A spraying drone stands on four of these, two to each skid. Each leans 13 degrees outward. Distances run down its axis from the body plate.
- The upper socket is bored 20.15 mm, from a shoulder at 11 mm to its mouth at 44 mm.
- A bracket that carries part of the tank's weight clamps it between about 102 and 118 mm.
- A brace fitting clamps round it, centred at 260 mm.
- The skid fitting's 20.15 mm socket has its shoulder at 422 mm. The skid's axis is at 434 mm.
- In a hard landing the ground pushes up with 195 N on each leg, or 390 N if one skid touches first.
- All these fittings grip by friction on a smooth round surface.
- Mud, fertiliser and daily rinsing.
- 800 a year.

The fittings ask for a straight 20 mm cylinder, and the two shoulders set its length at 411 mm. Tube sawn from stock does this with no further machining. A solid bar would only add mass.

The lean turns a landing into bending. From the bracket's lower edge to the skid is 316 mm along the leg, which is 71 mm sideways. With 390 N on one leg that makes 28 N m. A 1.5 mm wall has a section modulus of 375 mm³, so the stress is 74 MPa, far below what 7075-T6 bears. Bare, this alloy pits under fertiliser, so the cut tube is anodised.

There are no holes. Every joint is a clamp, so a bent leg can be drawn out and replaced by another length, cut and anodised.

The part in CadQuery (millimetres):

```python
"""Leg. It runs along x from its upper end at the origin, which lies 11 mm down the axis from the body plate."""

import math
import cadquery as cq

ARM_Z = 460  # height of the rotor arms' axes above the ground
LEG_TUBE = 20
LEG_TUBE_WALL = 1.5
DECK_GAP, DECK_PLATE = 40, 2
LEG_LEAN = 13
LEG_SEAT = 11
FOOT_D = 30
TEE_SEAT = 12
DECK_LOW = ARM_Z - DECK_GAP / 2
UNDER_DECK = DECK_LOW - DECK_PLATE


def cos(degrees):
    return math.cos(math.radians(degrees))


LEG_REACH = (UNDER_DECK - FOOT_D / 2) / cos(LEG_LEAN)  # lower plate to skid axis, along the leg
LEG_LENGTH = LEG_REACH - LEG_SEAT - TEE_SEAT

result = (
    cq.Workplane("YZ")
    .circle(LEG_TUBE / 2)
    .circle(LEG_TUBE / 2 - LEG_TUBE_WALL)
    .extrude(LEG_LENGTH)
)
```
